The body is frame and pressure vessel for two 20 mm pistons side by side. Datum: front face, midway between the piston axes; y rearward, z up. 10,000 a year.

- Piston axes x ±14; mounting face z −12.5.
- Front covers: flange 21.8 across, seated at y 6.6, body to y 42. Rear covers: flange seated at y 136.4, inner face y 132, O-ring groove from y 132.8. DIN 472 rings 22 × 1 hold both, with their inward faces at y 2.6 and 137.4. Seals up to 20.8 across must enter unharmed.
- M5 fittings, hexagons to 10, in either side at y 45 and 132, feeding both pistons.
- Host: M5 cap screws from above, x 0, y 30 and 90; M4 in both sides, same y, z ±4.75.
- Stop bolt M6 from the front, x 0, z 6.5, reaching y 15.5.
- Two switches, 6.5 wide, 4.4 high, adjustable along the top at x ±26.8.
- 0.7 MPa, proof 1.05.
- Room: 72 × 28 × 155.

Bores and switch grooves run the full length, so I extrude them in 6063-T6 and saw to 140 mm. Each groove has 1 mm lips that hold its switch down, and 2.8 mm of wall remains between groove and bore. The section is 64 × 25 mm, with 2.5 mm over each bore: 1.05 × 20 / (2 × 2.5) = 4.2 MPa at proof.

Machining adds the 22 mm seats, the ring grooves and a 20° cone from 21.2 mm down to the bore, so a 20.8 mm seal is squeezed gradually. Honing and hard anodising give the seals their running surface.

One 2.5 mm drilling per end crosses both bores and the web, so air can enter from either side. The rear one lies 0.7 mm forward of its port's centre, which keeps it 0.25 mm clear of the cover's O-ring groove. Ports have 12 mm sealing faces, sunk 1.5 mm.

The pistons go in from the front, so their seals cross the front drilling. Squeezed by up to (20.8 − 20) / 2 = 0.4 mm a side, they bulge into it, and sharp edges could cut them there: its four edges in the bores are rounded to 0.2 mm after honing, before the body is anodised. No seal crosses the rear drilling.

The thinnest places are 0.8 mm under the ports, 0.8 mm at the front face between the countersink of the stop thread and the mouth of each seat, and 0.9 mm between stop thread and ring groove.

The model, in build123d:

```python
"""Body. The bores are honed, then hard anodised. Origin: the front face, midway between the bores."""

import math
from build123d import *

BORE = 20
STROKE = 70
TAP_DRILL = {4: 3.3, 5: 4.2, 6: 5, 8: 6.8}
EDGE = 0.3  # broken edges and the mouths of holes
LEAD_IN = 0.5  # where a seal or a fit goes in
BODY_W, BODY_H, BODY_L, BODY_R = 64, 25, 70 + STROKE, 0.6
ROD_PITCH = 28
ROD_XS = (ROD_PITCH / 2, -ROD_PITCH / 2)
SLOT_X, SLOT_MOUTH = 26.8, 5.8  # switch grooves
SLOT_W, SLOT_DEPTH, SLOT_LIP, SLOT_R = 6.8, 4.8, 1, 1.5
SEAT_D = 22  # seats of the covers: the seals pass them and their ring grooves without touching
BORE_MOUTH_D, BORE_LEAD_ANGLE = 21.2, 20  # ISO 3601-2 lead-in at both ends of a bore, for seals 20.6 to 20.8 across
BORE_LEAD_L = (BORE_MOUTH_D - BORE) / 2 / math.tan(math.radians(BORE_LEAD_ANGLE))
RING_GROOVE_D, RING_GROOVE_W, RING_MARGIN = 23, 1.1, 1.5  # DIN 472 groove for a bore of 22
RING_FACE = RING_MARGIN + RING_GROOVE_W
FRONT_SEAT_L, REAR_SEAT_L = RING_FACE + 4, RING_FACE + 1
SLOT_XS = (SLOT_X, -SLOT_X)
MOUNT_YS = (30, 90)
MOUNT_D, MOUNT_CBORE_D, MOUNT_CBORE_DEPTH = 5.5, 9.5, 5.3  # for ISO 4762 M5 screws
MOUNT_SINK_D = 7  # countersink in the counterbore's floor
SIDE_THREAD, SIDE_DEPTH, SIDE_DRILLED, SIDE_ROWS = 4, 5.5, 6.7, 9.5  # side mounting threads
PORT_YS = (45, BODY_L - 8)
SPOT_D, SPOT_DEPTH = 12, 1.5  # each port's sealing face takes ISO 16030 M5 fittings with hexagons up to 10, and is sunk so that a plug lies flush
PORT_THREAD, PORT_DEPTH, PORT_DRILLED, PORT_EDGE = 5, 4.5, 5.7, 0.1  # M5 x 0.8 air ports
PASSAGE_D = 2.5  # through both bores and the web between them
PASSAGE_YS = (PORT_YS[0], PORT_YS[1] - 0.7)  # the rear one lies forward in its port, clear of the head covers' O-rings
PASSAGE_ROUND = 0.2  # the front one's edges in the bores, which the piston seals cross: rounded after honing, before anodising
STOP_THREAD = 6
STOP_UP = 6.5
STOP_DEPTH = 15
STOP_DRILLED = 18
UP = (Align.CENTER, Align.CENTER, Align.MIN)
DOWN = (Align.CENTER, Align.CENTER, Align.MAX)


def facing(at, normal):
    return Plane(origin=at, z_dir=normal)


def tapped_hole(thread, depth, drilled, edge=EDGE):
    """Cutter for a countersunk tapped hole, from z = 0 down."""
    with BuildPart(mode=Mode.PRIVATE) as hole:
        Cylinder(TAP_DRILL[thread] / 2, drilled, align=DOWN)
        Cylinder(thread / 2, depth, align=DOWN)
        Cone(thread / 2, thread / 2 + edge, edge, align=DOWN)
    return hole.part


def slot_section(play, depth):
    """A switch groove from its mouth down, or with play the switch that hangs under its lips."""
    mouth, wide = SLOT_MOUTH / 2 - play, SLOT_W / 2 - play
    lip = SLOT_LIP - play
    with BuildSketch(mode=Mode.PRIVATE) as section:
        half = [(wide, -depth), (wide, -lip - wide + mouth), (mouth, -lip), (mouth, 0)]
        Polygon(*half, *[(-x, y) for x, y in reversed(half)], align=None)
        fillet(section.vertices().group_by(Axis.Y)[0], SLOT_R - play)
    return section.sketch


def body_section(bore=BORE):
    slot = slot_section(0, SLOT_DEPTH)
    with BuildSketch(Plane.XZ, mode=Mode.PRIVATE) as section:
        RectangleRounded(BODY_W, BODY_H, BODY_R)
        with Locations(*[Location((x, 0, 0), (0, 0, 45)) for x in ROD_XS]):  # turned, so that the seam of a bore's face misses the passages
            Circle(bore / 2, mode=Mode.SUBTRACT)
        with Locations(*[(x, BODY_H / 2) for x in SLOT_XS]):
            add(slot, mode=Mode.SUBTRACT)
        fillet([v for v in section.vertices().group_by(Axis.Y)[-1] if abs(v.X) < SLOT_X + SLOT_W / 2], 0.4)
    return section.sketch


section = body_section()
side_hole = tapped_hole(SIDE_THREAD, SIDE_DEPTH, SIDE_DRILLED)
port = tapped_hole(PORT_THREAD, PORT_DEPTH, PORT_DRILLED, PORT_EDGE)
stop_hole = tapped_hole(STOP_THREAD, STOP_DEPTH, STOP_DRILLED)
with BuildPart() as body:
    extrude(section, amount=BODY_L, dir=(0, 1, 0))
    for y, way, seat in ((0, 1, FRONT_SEAT_L), (BODY_L, -1, REAR_SEAT_L)):
        with Locations(*[facing((x, y, 0), (0, way, 0)) for x in ROD_XS]):
            Cylinder(SEAT_D / 2, seat, align=UP, mode=Mode.SUBTRACT)
            Cone(SEAT_D / 2 + EDGE, SEAT_D / 2, LEAD_IN, align=UP, mode=Mode.SUBTRACT)
            with Locations((0, 0, RING_MARGIN)):
                Cylinder(RING_GROOVE_D / 2, RING_GROOVE_W, align=UP, mode=Mode.SUBTRACT)
            with Locations((0, 0, seat)):
                Cone(BORE_MOUTH_D / 2, BORE / 2, BORE_LEAD_L, align=UP, mode=Mode.SUBTRACT)
    with Locations(*[(0, y, BODY_H / 2) for y in MOUNT_YS]):
        CounterBoreHole(MOUNT_D / 2, MOUNT_CBORE_D / 2, MOUNT_CBORE_DEPTH)
        Cone(MOUNT_CBORE_D / 2, MOUNT_CBORE_D / 2 + EDGE, EDGE, align=DOWN, mode=Mode.SUBTRACT)
        with Locations((0, 0, -MOUNT_CBORE_DEPTH)):
            Cone(MOUNT_D / 2, MOUNT_SINK_D / 2, (MOUNT_SINK_D - MOUNT_D) / 2, align=DOWN, mode=Mode.SUBTRACT)
    for side in (1, -1):
        x, normal = side * BODY_W / 2, (side, 0, 0)
        with Locations(*[facing((x, y, z), normal) for y in MOUNT_YS for z in (SIDE_ROWS / 2, -SIDE_ROWS / 2)]):
            add(side_hole, mode=Mode.SUBTRACT)
        with Locations(*[facing((x, y, 0), normal) for y in PORT_YS]):
            Cylinder(SPOT_D / 2, SPOT_DEPTH, align=DOWN, mode=Mode.SUBTRACT)
            with Locations((0, 0, -SPOT_DEPTH)):
                add(port, mode=Mode.SUBTRACT)
    with Locations(*[facing((0, y, 0), (1, 0, 0)) for y in PASSAGE_YS]):
        Hole(PASSAGE_D / 2)
    with Locations(facing((0, 0, STOP_UP), (0, -1, 0))):
        add(stop_hole, mode=Mode.SUBTRACT)
    crossed = [e for e in body.edges().filter_by(GeomType.BSPLINE) if abs(e.center().Y - PASSAGE_YS[0]) < PASSAGE_D]
    fillet(crossed, PASSAGE_ROUND)

result = body.part
```
